Connects a robot's drive wheel to its bearings and gearbox. Datum: wheel axis, z = 0 at the hub's inner end, outward positive.
- Two bearings 17 x 30 x 7 with a 6 mm spacer fill z = 3 to 23. Their inner rings turn with the hub.
- A seal for a 20 mm shaft runs at z = 25 to 30; the fixed housing ends at z = 30.
- The gearbox shaft, 10 mm with a 3 x 3 x 16 key, reaches from inboard to z = 24. It must carry torque only, 5 N m at most.
- The wheel has a 34.3 mm bore, 9 mm deep, and seats at z = 40, with five M4 screws on a 25 circle.
- Load at z = 43: 118 N upward, and 71 N sideways at 90 mm radius.
- A lugless snap ring for a 17 mm shaft, 1.2 mm thick, must fit at the inner end, in a groove 16.4 mm in diameter and 1.3 wide.
- Wet grass and grit at the seal. Two per robot, so 600 a year.

Wet grass at the seal rules out plain steel, and the many cuts favour a free-machining grade, so the hub is turned from 303 stainless.

The journal is 17.005 mm, a light press in the inner rings, because these turn under a standing load. The bearings sit between a shoulder at z = 23 and the snap ring. The shoulder is also the 20 mm land for the seal, ground with the journal. The weakest section is the relief beside it, 16.4 mm outside and 10.05 inside: 118 × 0.0206 + 71 × 0.09 = 8.8 N m gives about 24 MPa before the keyway's effect.

The seal's land is hard-chromed from z = 24 to 30, to at least 800 HV, or about 64 HRC. A lip seal needs at least 45 HRC, and about 55 in grit, but 303 stays below 30 and can't be hardened by heat, so in the bare steel the lip would wear a groove. The land is turned to 19.9 mm there, plated with the rest of the hub masked, and ground to 20 mm, which leaves the chrome 0.05 mm thick.

The bore is 10.05 mm, so the gearbox shaft slides and floats in it. The keyway runs right through, for a broach. Peak torque puts 5 / 0.005 = 1,000 N on the key.

The 34 mm head, 9 mm long, centres the wheel. Five M4 threads go through it; each screw takes 5,000 / (5 × 12.5) = 80 N of the torque.

CAD program (build123d, mm):

```python
"""Hub. Runs in the housing's two bearings, between its shoulder and a snap ring; the head is the rim's pilot. The gearbox's shaft floats in the keyed bore and gives only torque."""

import math
from build123d import *

KEY_W = 3
KEYWAY_TO = 6.4
BEARING_D = 17
BEARING_W = 7
BEARING_SPACER = 6
BEARING_STACK = 2 * BEARING_W + BEARING_SPACER
JOURNAL_D = BEARING_D + 0.005
GROOVE_W = 1.3
SNAP_GROOVE_D = 16.4
LAND_D = 20  # over hard chrome from z = 24 to 30, 0.05 thick when ground
HUB_NOSE, HUB_NECK, HUB_L, HUB_D, HUB_PCD = 3, 31, 40, 34, 25  # NOSE: what stands beyond the inner bearing
HUB_SHOULDER = HUB_NOSE + BEARING_STACK
HUB_BORE = 10.05  # a greased sliding fit on the bought shaft, wide enough for the shaft to stand slightly off centre
LEAD_IN, NOSE_R = (0.4, 1), 0.4  # of a bearing seat, radial and axial; radius at a shoulder
SPOKES = 5
UP = (Align.CENTER, Align.CENTER, Align.MIN)


def polar(r, angle):
    return r * math.cos(math.radians(angle)), r * math.sin(math.radians(angle))


def outline(points):
    """A face through corners (x, y), or (x, y, radius) where they are rounded."""
    spots, ends, edges = [Vector(*p[:2]) for p in points], [], []
    for k, (point, spot) in enumerate(zip(points, spots)):
        if len(point) == 2:
            ends.append((spot, spot))
            continue
        back, on = (spots[k - 1] - spot).normalized(), (spots[(k + 1) % len(spots)] - spot).normalized()
        half = math.acos(back.dot(on)) / 2
        start, end = spot + back * (point[2] / math.tan(half)), spot + on * (point[2] / math.tan(half))
        edges.append(Edge.make_three_point_arc(start, spot + (back + on).normalized() * (point[2] / math.sin(half) - point[2]), end))
        ends.append((start, end))
    edges += [Edge.make_line(a[1], b[0]) for a, b in zip(ends, ends[1:] + ends[:1]) if (a[1] - b[0]).length > 1e-6]
    return Face(Wire(edges))


WHEEL_SCREWS = [polar(HUB_PCD / 2, (k + 0.5) * 360 / SPOKES) for k in range(SPOKES)]

bore, journal, land, head, groove = HUB_BORE / 2, JOURNAL_D / 2, LAND_D / 2, HUB_D / 2, SNAP_GROOVE_D / 2
with BuildPart() as hub:
    with BuildSketch(Plane.XZ):
        add(outline([(bore + 0.3, 0), (journal - LEAD_IN[0], 0), (journal, LEAD_IN[1]), (journal, HUB_SHOULDER), (land - LEAD_IN[0], HUB_SHOULDER), (land, HUB_SHOULDER + LEAD_IN[1]),
                     (land, HUB_NECK, NOSE_R), (head - 0.5, HUB_NECK), (head, HUB_NECK + 0.5), (head, HUB_L - 1), (head - 1, HUB_L), (bore, HUB_L), (bore, 0.3)]))
        with Locations((groove, HUB_NOSE), (groove, HUB_SHOULDER)):  # the snap ring's groove, and the relief at the shoulder
            Rectangle(land - groove, GROOVE_W, align=(Align.MIN, Align.MAX), mode=Mode.SUBTRACT)
    revolve(axis=Axis.Z)
    Box(KEYWAY_TO, KEY_W, HUB_L, align=(Align.MIN, Align.CENTER, Align.MIN), mode=Mode.SUBTRACT)
    with Locations(*[(x, y, HUB_NECK) for x, y in WHEEL_SCREWS]):
        Cylinder(4 / 2, HUB_L - HUB_NECK, align=UP, mode=Mode.SUBTRACT)  # M4

result = hub.part
```
